A small gear motor locks a centrifuge lid through a crank and a link. After a power cut, the user must be able to turn the same crank from outside with a 5 mm hexagon key.

Put z = 0 at the plane just inside the link, which starts at z = 0.35, with z pointing outward along the motor's axis. The motor shaft is 6 mm with a flat 2.5 mm from its centre. It ends at z = -5.3, and the motor's face is at z = -14.3. A steel frame with a 36 mm hole round the axis has its outer face at z = -4.3. The link's pin has a 5 mm shank, must sit 12 mm off the axis and is fixed for good. When the lid is locked, the link points away from the axis.

The motor gives 2 Nm, which puts 170 N on the pin at mid-stroke. Indoor use, some damp; 4,000 a year.

Shaft bore, key socket and outside are all on one axis, so the crank is turned from free-cutting steel bar and zinc-coated against damp.

The key needs the outer end and the motor the inner one. The 6 mm bore enters 8 mm from behind, and a 5.1 mm hexagon is broached 5 mm deep from the front. The two meet, so chips can escape. With the lid locked, the link leaves the socket free.

The disc is 34 mm across and 3 mm thick, which leaves 1.3 mm to the frame. Its pin hole is countersunk at the back, so the pin can be riveted flush. The 16 mm boss leaves 0.9 mm beside that countersink. The boss ends at z = -13, 1.3 mm short of the motor.

An M3 set screw bears on the shaft's flat. At the full 2 Nm this screw is probably the weakest point, and it has to be tested.

CAD program (OpenSCAD, mm):

```openscad
// Crank.

$fn = 96;

THROW = 12;
PLATE = 3;
RIVET_D = 6.2;  // countersink into which the link's pin is riveted
CRANK = [[17, 0], [17, -PLATE], [8, -PLATE], [8, -12.5], [7.5, -13]];
HEX = 5.1;  // socket for the 5 mm hexagon key, ISO 2936
HEX_MOUTH = 6.6;
eps = 0.01;

// A 45 degree countersink that narrows from d at z = 0 to bore, upwards.
module countersink(d, bore) {
    translate([0, 0, -eps])
        cylinder(d1 = d + 2 * eps, d2 = bore - 2 * eps, h = (d - bore) / 2 + 2 * eps);
}

difference() {
    rotate_extrude()
        polygon(concat([[0, 0]], CRANK, [[0, -13]]));

    translate([0, 0, -13 - eps])
        cylinder(d = 6, h = 8 + eps);

    // socket for the hexagon key: the emergency release
    translate([0, 0, -5 - eps])
        cylinder(d = HEX / cos(30), h = 5 + 2 * eps, $fn = 6);
    mirror([0, 0, 1])
        countersink(HEX_MOUTH, 4);

    translate([0, -THROW, -PLATE]) {
        translate([0, 0, -eps])
            cylinder(d = 5, h = PLATE + 2 * eps);
        countersink(RIVET_D, 5);
    }

    translate([0, 0, -9])
        rotate([0, 90, 0])
            cylinder(d = 3, h = 8 + eps);
}
```
